- Leads 0.8 mm solder wire from the feed rollers into a tube, and slides forward to trip a switch when the wire jams.
- Datum: front face of the feeder's wall, on the wire's axis; depth counts inward.
- Slides in a 7.1 mm hole, 10 mm long.
- An M5 tube fitting, thread 5 mm long, with a square-edged 1.6 mm bore, screws into the front. Its 8 mm hexagon rests on the wall.
- A spring, 9.8 mm outside and 8.4 inside, pushes this part inward from depth 10. It needs 10 mm of length at rest: 3.6 N, 0.56 N/mm.
- The switch lever touches at depth 20, 5.5 to 7 mm off the axis, and trips at 17.9. The switch's body begins at 16.1.
- Nip at depth 32, between a 16 mm roller with its axis 8.2 to one side and a 13 mm wheel 6.3 to the other.
- 20 a year, indoors, with flux dust.

Every feature is round about the wire, so it is turned from bar. Brass cuts cleanly with a long 1.6 mm bore and slides dry in the wall.

The 7 mm front runs in the 7.1 mm hole. At depth 13.5 it steps up to 8 mm, which centres the spring. That step meets the boss after 3.5 mm of travel and stops the 15 mm collar 0.4 mm short of the switch's body. The collar starts at depth 20, takes the spring's push and moves the lever. The switch trips after 2.1 mm, at 3.6 + 2.1 x 0.56 = 4.8 N of pull.

Behind the collar a 5 mm nose reaches to depth 25.5, 6.5 mm from the nip. The collar would foul the roller there, while the nose passes it by about 0.6 mm. Solder wire buckles easily, so this gap is kept short, and a 4.4 mm funnel in the nose catches the end.

As drawn, the wire's end can still catch on the tube fitting. The drill for the M5 thread ends at depth 8.1 and the fitting at 5, so the wire crosses 3.1 mm unguided. Tilted in the 16 mm of bore behind, its side can stand 0.8 + 3.1 x 0.8 / 16 = 0.95 mm off the axis, 0.15 mm outside the fitting's bore. Before the fitting is screwed in, its inner end must therefore be given a 90 degree countersink, 3 mm wide and 0.7 deep. Its mouth reaches 1.5 mm off the axis and takes the wire in with 0.55 mm to spare. A 1.2 mm bore in this part instead would leave only 0.12 mm, which the play of the M5 thread can use up.

The part in build123d (millimetres):

```python
"""Outlet guide. Blocked wire stretches the tube, which draws this guide out against its spring until the collar trips the jam switch."""

import math
from collections import namedtuple
from build123d import *

PITCH = {2: 0.4, 2.5: 0.45, 3: 0.5, 4: 0.7, 5: 0.8, 6: 1, 8: 1.25}
lead_in = 0.4
head_x = 35
z_plate_front = 366
z_plate_z = (361, 648)
feeder_front = 10
wire_h = 16
outlet_d, outlet_boss, outlet_step, outlet_collar, outlet_nose, jam_travel = 7, ((-6, 5), 10), (8, 20), (15, 1.5), (5, 4), 3.5
DOWN = (0, 0, -1)
FRONT = (0, -1, 0)
LOW = (Align.CENTER, Align.CENTER, Align.MIN)


def size(span):
    return span[1] - span[0]


def facing(normal, x, y, z):
    """A place whose z points along normal."""
    return Plane((x, y, z), x_dir=(0, 1, 0) if normal[0] else (1, 0, 0), z_dir=normal).location


head = Pos(head_x, 0, 0)
feeder_at = head * Pos(0, z_plate_front, z_plate_z[1])
outlet_at = feeder_at * facing(FRONT, 0, feeder_front, wire_h)
Screws = namedtuple("Screws", "kind d length grip spots")
fitting_thread = Screws(None, 5, 5, 0, [outlet_at])  # the fitting's inner end must be countersunk to 3, to take the wire in


def round_bar(d, zs, places=(Pos(),), mode=Mode.ADD):
    with Locations(*[p * Pos(0, 0, min(zs)) for p in places]):
        Cylinder(d / 2, abs(size(zs)), align=LOW, mode=mode)


def bore(d, zs, places=(Pos(),), at=Pos()):
    """Holes along the z of places; at is where the piece stands."""
    round_bar(d, zs, [at.inverse() * p for p in places], Mode.SUBTRACT)


def lead(d, places, at=Pos(), width=lead_in):
    """A 45 degree chamfer at the mouth of holes; places point out of the face."""
    with Locations(*[at.inverse() * p * Pos(0, 0, -width) for p in places]):
        Cone(d / 2, d / 2 + width, width, align=LOW, mode=Mode.SUBTRACT)


def tapped(screws, at, through=None):
    """The threads for a set of screws; a blind one runs 1.5 pitches past the tip, and its drill 2 more."""
    pitch = PITCH[screws.d]
    depth = through or math.ceil(2 * (screws.length - screws.grip + 1.5 * pitch)) / 2
    bore(screws.d, (-depth, 0), screws.spots, at)
    if not through:
        bore(screws.d - pitch, (-depth - 2 * pitch, -depth), screws.spots, at)


def turn(profile):
    """Revolves (radius, z) points about z."""
    with BuildSketch(Plane.XZ) as half:
        Polygon(*profile, align=None)
    revolve(half.sketch, Axis.Z)


guide_bore = 1.6
outlet_funnel = 4.4
outlet_l = outlet_step[1] + outlet_collar[1] + outlet_nose[1]
outlet_profile = [(outlet_d - 0.6, 0), (outlet_d, 0.3), (outlet_d, outlet_boss[1] + jam_travel), (outlet_step[0], outlet_boss[1] + jam_travel), outlet_step, (outlet_collar[0], outlet_step[1]),
                  (outlet_collar[0], outlet_l - outlet_nose[1]), (outlet_nose[0], outlet_l - outlet_nose[1]), (outlet_nose[0], outlet_l)]  # diameter, depth

with BuildPart() as guide:
    turn([(0, 0), *[(d / 2, -depth) for d, depth in outlet_profile], (0, -outlet_l)])
    bore(guide_bore, (-outlet_l, 0))
    lead(guide_bore, [facing(DOWN, 0, 0, -outlet_l)], width=(outlet_funnel - guide_bore) / 2)
    tapped(fitting_thread, outlet_at)

result = guide.part
```
